At each of the four feet of a robot's upper body, a steel strut lies flat on a post, and a visible cap must finish the joint and spread its clamping load. The strut's foot is 10 mm thick and 48 mm wide with a rounded end, and has a 9 mm hole over an M8 thread, 20 mm deep, in the post's 45 mm head. People may lift the robot by two struts, which pulls each foot upward with about 600 N, in the line of the strut's upright leg, 49 mm to one side of the hole. The joint stands in the rain at shin height; 400 caps are needed a year.

A round cap needs no alignment, so it is turned from 6061 bar, tumbled and painted. At 52 mm across it stands 2 mm proud of the 48 mm strut on each side and hides its rounded end.

It is 12 mm high. A counterbore 18 mm wide and 5 mm deep sinks a 4.4 mm button head below the surface, so nothing catches a shoe, and leaves 7 mm of metal under the head. An M8 × 30 screw passes those 7 mm and the strut's 10 mm, and has 13 mm left in the post. The counterbore faces up and has no drain, so rain stands in it, up to 5 mm deep. Past a dry screw this water would seep into the joint and down into the post's blind thread, so the screw is set in sealant, under its head and in the thread.

The greatest load under the screw head is its own clamping. Tightened to 20 N m, the screw pulls with about 12.5 kN, which is 139 MPa on the 90 mm² under the head; 6061-T6 yields at 240 MPa. The wet sealant may ease the thread: even a third more pull, 16.7 kN, would press with only 185 MPa. The lifting load is small beside it. It pries the foot over the post's rim, 22.5 mm beyond the screw: 600 N × 71.5 / 22.5 is 1.9 kN, or 21 MPa, and the foot stays clamped. The 3 mm chamfer round the top takes away the sharp edge at shin height.

CAD program (FreeCAD, mm):

```python
"""Foot cap."""

import FreeCAD as App
import Part
from FreeCAD import Vector

CAP_D = 52
CAP_H = 12
CLEAR = {3: 3.4, 4: 4.5, 5: 5.5, 6: 6.6, 8: 9}  # ISO 273 medium

cap = Part.makeCylinder(CAP_D / 2, CAP_H)
top_edges = [e for e in cap.Edges if e.CenterOfMass.z > CAP_H - 0.01]
cap = cap.makeChamfer(3, top_edges)

# rain stands in the counterbore, so the screw is set in sealant
cap = cap.cut(Part.makeCylinder(CLEAR[8] / 2, CAP_H + 2, Vector(0, 0, -1)))
cap = cap.cut(Part.makeCylinder(9, 5 + 1, Vector(0, 0, CAP_H - 5)))

result = cap
Part.show(result)
```
